While a robot swings a bag of up to 750 x 400 mm, a plate pushes down on it so that it can't shift on the tines; an air cylinder drives the plate at its centre with 483 N. The cylinder's rod and two guide rods, 175 mm to either side of it on the bag's long axis, end in M8 threads on the plate's upper face. Above the plate, six M10 screws with 16 mm heads hold the whole gripper to the robot, on a 125 mm circle with the first 30° from the guide rods' line, and must go in and out with the plate fitted; the jaws leave 448 mm across, and 300 plates go out a year.

The bag is soft, so the plate should spread the force along it without adding much weight. I make it 600 x 200 mm, with corners of 40 mm radius so that they don't cut the bag.

Laser-cut 6061 sheet of 6 mm is enough. If the bag pushes back evenly, each half bends with 241 N x 150 mm = 36 N m. The weakest section runs through the centre, where holes leave 151 mm of width. There the stress is 40 MPa, and the ends give by about 3 mm, which a bag doesn't notice.

Three 9 mm holes in line take the screws into the rods. Six holes of 20 mm lie under the gripper's mounting screws. They pass the 16 mm heads as well as the key, so the gripper comes off the robot in one piece, with the plate still on it.

CAD program (FreeCAD, mm):

```python
"""Press plate. The tool bolts are reached through it."""

import math
import FreeCAD as App
import Part
from FreeCAD import Vector


def polar(r, degrees, centre=(0, 0)):
    return centre[0] + r * math.cos(math.radians(degrees)), centre[1] + r * math.sin(math.radians(degrees))


def circle_of(d, count, start=0.0, centre=(0, 0)):
    return [polar(d / 2, start + 360 * k / count, centre) for k in range(count)]


CLEAR = {3: 3.4, 4: 4.5, 5: 5.5, 6: 6.6, 8: 9, 10: 11, 12: 13.5, 16: 17.5, 20: 22}
TOOL_BOLTS = circle_of(125, 6, 30)
PRESS = (600, 200)
PRESS_T = 6
GUIDE_X = 175


def rounded(size, r, thickness):
    box = Part.makeBox(size[0], size[1], thickness, Vector(-size[0] / 2, -size[1] / 2, 0))
    corners = [e for e in box.Edges if e.BoundBox.ZLength > thickness / 2]
    return box.makeFillet(r, corners)


def cut_plate(size, r, thickness, *drilled):
    """A flat piece on z = 0; drilled: (points, diameter)."""
    holes = [Part.makeCylinder(d / 2, thickness, Vector(x, y, 0)) for points, d in drilled for x, y in points]
    return rounded(size, r, thickness).cut(holes)


def both_ways(points):
    """The given points, and the same turned half round the plate's centre."""
    return [(s * x, s * y) for s in (1, -1) for x, y in points]


GUIDES = both_ways([(GUIDE_X, 0)])  # the guide rods' screws

result = cut_plate(PRESS, 40, PRESS_T, ([(0, 0), *GUIDES], CLEAR[8]), (TOOL_BOLTS, 20))
Part.show(result)
```
